60,000 a year, two per bike: a fixed point on the outside of each front leg, over which an owner can slip a loop of cord. No other piece of the bike engages it.

The leg is a mild steel tube, 25 mm outside with a 1.5 mm wall, welded and powder coated with the frame. Measure from the leg's axis, straight out to the side. A handlebar's lower end swings past with its inner face at 49 mm, so stay within 47 mm. A moving link also sweeps by, and its edge comes within 14 mm of the peg's own centre line, so keep everything inside a 10 mm radius.

Allow for a careless pull of 100 N across the outer end. The loop must not slide off by itself. Feet and hands come near, so no sharp rim. Dry indoor use.

A loop needs a shank to lie on and a head to stop it. That is a headed stud, and at this number it is cold headed from wire in C10C, which upsets easily and welds well to the leg.

The shank is 8 mm in diameter and 30 mm long. Its foot enters an 8.1 mm hole in the leg by 3.5 mm, which leaves 26.5 mm of shank outside. The hole gives it its place on the leg, but the plain shank has no stop, so the welding jig must set the depth and hold the peg square. The 100 N pull at the outer end, 31.5 mm from the leg, gives 100 x 31.5 / 50 mm³ = 63 MPa there.

The head is 13 mm across and 5 mm high, so it stands 2.5 mm proud of the shank all round. Its last 2 mm taper to 9 mm, which takes the sharp rim off the outer end. Left square, the head's edge toward the leg would be a sharp rim where a hand or foot can catch, so it is rounded to a 0.5 mm radius. That leaves 2 mm of flat all round to stop the loop. The end lies 44 mm from the leg's axis, inside the 47 mm limit. The 6.5 mm head radius leaves more than 7 mm to the passing link.

The part in FreeCAD (millimetres):

```python
"""Peg. Z runs outward from its foot, which lies 9 mm from the leg's axis."""

import FreeCAD as App
import Part
from FreeCAD import Vector

PEG_D = 8
PEG_LENGTH = 30
PEG_HEAD = (13, 5)
PEG_EDGE_R = 0.5  # on the head's edge toward the leg

shank = Part.makeCylinder(PEG_D / 2, PEG_LENGTH)

head = Part.makeCylinder(PEG_HEAD[0] / 2, 3, Vector(0, 0, PEG_LENGTH))
head_edges = [e for e in head.Edges if e.BoundBox.ZMax < PEG_LENGTH + 0.1]
head = head.makeFillet(PEG_EDGE_R, head_edges)

tip = Part.makeCone(PEG_HEAD[0] / 2, 4.5, PEG_HEAD[1] - 3, Vector(0, 0, PEG_LENGTH + 3))

result = shank.fuse([head, tip]).removeSplitter()
Part.show(result)
```
